Four of these stop a cart at the ends of its track, two at each end, so we need 24 a year. Each fixes to the inner face of a track beam, which has a 10 mm slot along it for M8 nuts. Use that slot's axis as the height datum. Cross ties pass underneath, with their tops 22.5 mm below it.

The cart strikes with a bar whose centre is 90 mm above the datum. Between them goes a bought rubber buffer, 30 mm in diameter and 20 mm long, with an M8 stud 20 mm long. The cart can run in at 250 mm/s; allow 1.3 kN along the track on each stop. Its position along the beam must be adjustable when the bench is set up. It should be easy to see against bright metal.

The load sits 90 mm above the fixing, so the stop mainly has to resist tipping: 1.3 kN x 90 mm = 117 N m. I give it an 80 mm foot with two M8 screws 56 mm apart. The couple loads each screw with 2.1 kN across the slot, where the nut bears on the slot's edges. Sliding along the beam is held by clamping, which also allows adjustment.

It is milled from 30 mm thick 6061, as wide as the buffer. At this number a block cut in two set-ups needs no tooling. The foot's underside is 17.5 mm below the slot, 5 mm clear of the ties.

The buffer's side is upright. The back slopes from the full 80 mm to 35 mm at the top, where the moment is small. The M8 thread is 22 mm deep for the 20 mm stud, so the buffer seats on its face. Black anodising makes the stop stand out.

CAD program (build123d, mm):

```python
"""End stop. Origin: the foot's underside, mid-width on the buffer's side. The slot's axis, the brief's datum, lies 17.5 above it."""

from build123d import *

LEVEL_Z = 90  # underside of the track beams, above the floor
BAR = 45
BEAM_H = 2 * BAR
BEAM_TOP = LEVEL_Z + BEAM_H
HIGH_SLOT_Z = BEAM_TOP - BAR / 2
TIE_TOP = LEVEL_Z + BAR
BLOCK_20 = (30, 4.6, 44, 77.5, 50.5, 36, 32, 5, 6)
BOGIE_T = 15
BOGIE_Z = BEAM_TOP + BLOCK_20[0]
FRAME_Z = BOGIE_Z + BOGIE_T
FRAME_MID = FRAME_Z + BAR / 2
STOP_T, STOP_L, STOP_H, STOP_Z, STOP_HOLE = 30, 80, 135, TIE_TOP + 5, 28
PITCH = {3: 0.5, 4: 0.7, 5: 0.8, 6: 1, 8: 1.25, 10: 1.5, 12: 1.75}
CLEAR = {3: 3.4, 4: 4.5, 5: 5.5, 6: 6.6, 8: 9, 10: 11, 12: 13.5}
X, Y, Z = Vector(1, 0, 0), Vector(0, 1, 0), Vector(0, 0, 1)
UNDER = (Align.CENTER, Align.CENTER, Align.MAX)
BOTH = (-1, 1)


def at(point, way=Z, along=None):
    """A place whose z points along way and whose x points along the other direction."""
    return Location(Plane(origin=point, z_dir=way, x_dir=along if along is not None else Y if abs(Vector(way).X) > 0.9 else X))


def holes(d, depth, points, way=Z):
    """Round holes in a face that looks along way."""
    with Locations(*[at(p, way) for p in points]):
        Cylinder(d / 2, depth, align=UNDER, mode=Mode.SUBTRACT)


def blind_taps(d, depth, points, way=Z):
    """Tapped holes, drilled three pitches deeper than the thread."""
    holes(d, depth, points, way)
    holes(round(d - PITCH[d], 1), depth + 3 * PITCH[d], points, way)


def shape_of(corners, plane=Plane.XY):
    """A face through corners (x, y) or (x, y, radius)."""
    turn = sum(a[0] * b[1] - b[0] * a[1] for a, b in zip(corners, corners[1:] + corners[:1]))
    with BuildSketch(plane, mode=Mode.PRIVATE) as sketch:
        Polygon(*[c[:2] for c in corners[::1 if turn > 0 else -1]], align=None)
        for x, y, r in (c for c in corners if len(c) == 3):
            fillet(sketch.vertices().sort_by_distance((x, y, 0))[0], r)
    return sketch.sketch


with BuildPart() as stop:
    extrude(shape_of([(0, 0, 2), (STOP_L, 0, 2), (STOP_L, 45, 10), (35, STOP_H, 5), (0, STOP_H, 2)], Plane.YZ), amount=STOP_T / 2, both=True)
    holes(CLEAR[8], STOP_T, [(STOP_T / 2, STOP_L / 2 + s * STOP_HOLE, HIGH_SLOT_Z - STOP_Z) for s in BOTH], X)
    blind_taps(8, 22, [(0, 0, FRAME_MID - STOP_Z)], -Y)

result = stop.part
```
